Under the root of each quadcopter arm, one part joins the arm to an upright sheet fin that serves as leg and frame. Design that part. Distances run outwards from the craft's centre and down from the arm's underside.

- The arm's root is 20 mm wide. M2 screws come down through it at 38.5 and 55.5 mm, 5.25 mm to both sides of the axis, and reach 3.5 mm below it.
- Two 2 mm dowels at 47 mm, on the same two lines, must stand firmly in this part and locate the arm.
- The fin is 1.5 mm thick and centred on the arm's axis. Inside 32 mm it rises past the arm's inner end; under the arm its edge lies 3 mm down, and it has M2 clearance holes at 41 and 53 mm, 6 mm down.
- The motor lifts with up to 5 N at 170 mm. Landings push the fin upwards.
- A battery passes inside, its flank 17.5 mm from a line at 45 degrees through the centre.
- 1,200 a year.

Screws arrive from two directions, so the part is a flange with a rib. The flange, 15 x 3 mm, lies under the arm and has four tapped M2 holes. Its underside rests on the fin's edge, so a landing presses metal on metal and does not shear the screws.

The rib is 3 mm thick and reaches 8 mm below the arm. It stands beside the fin, off centre, with its face at 0.75 mm from the axis, so the fin itself stays central. Two M2 threads in it hold the fin. Lift loads them crosswise with at most 5 x (170 - 47) / 12 + 5 / 2 = 54 N, which presses the 3 mm rib with only 54 / (2 x 3) = 9 MPa.

The dowel holes are 2 mm, for a press fit. The part runs from 35 to 59 mm, which leaves its inner corner 19.4 mm from the battery's line.

Flat bar is sawn to length, the rib is milled and the upright holes are made in that clamping. A jig holds it for the cross holes.

The part in CadQuery (millimetres):

```python
"""Arm cleat. Tapped seat under the arm's root, which carries the dowels; the fin is screwed to its rib.

x runs outwards from the craft's centre and z upwards; the arm's underside lies at z = 30.
"""

import cadquery as cq

M2 = 2
ARM_Z = 30
ROOT_END = 59
ROOT_SCREWS, ROOT_DOWEL, ROOT_YS = (38.5, 55.5), 47, (-5.25, 5.25)  # two screws and a dowel on each side of the fin
DOWEL_D = 2
FIN_T = 1.5
CLEAT_W, CLEAT_H, CLEAT_T, CLEAT_START, CLEAT_SCREWS = 15, 8, 3, 35, (41, 53)
CLEAT_Z = ARM_Z - 2 * CLEAT_T
ROOT_HOLES = [(x, y) for x in ROOT_SCREWS for y in ROOT_YS]
ROOT_DOWELS = [(ROOT_DOWEL, y) for y in ROOT_YS]

seat = cq.Workplane("XY", origin=(CLEAT_START, 0, ARM_Z - CLEAT_T)).box(
    ROOT_END - CLEAT_START, CLEAT_W, CLEAT_T, centered=(False, True, False)
)
rib = cq.Workplane("XY", origin=(CLEAT_START, FIN_T / 2, ARM_Z - CLEAT_H)).box(
    ROOT_END - CLEAT_START, CLEAT_T, CLEAT_H, centered=False
)

cleat = (
    seat.union(rib)
    .copyWorkplane(cq.Workplane("XY", origin=(0, 0, ARM_Z)))
    .pushPoints(ROOT_HOLES)
    .hole(M2)
    .copyWorkplane(cq.Workplane("XZ"))
    .pushPoints([(x, CLEAT_Z) for x in CLEAT_SCREWS])
    .hole(M2)
    .copyWorkplane(cq.Workplane("XY", origin=(0, 0, ARM_Z)))
    .pushPoints(ROOT_DOWELS)
    .hole(DOWEL_D)
)

result = cleat
```
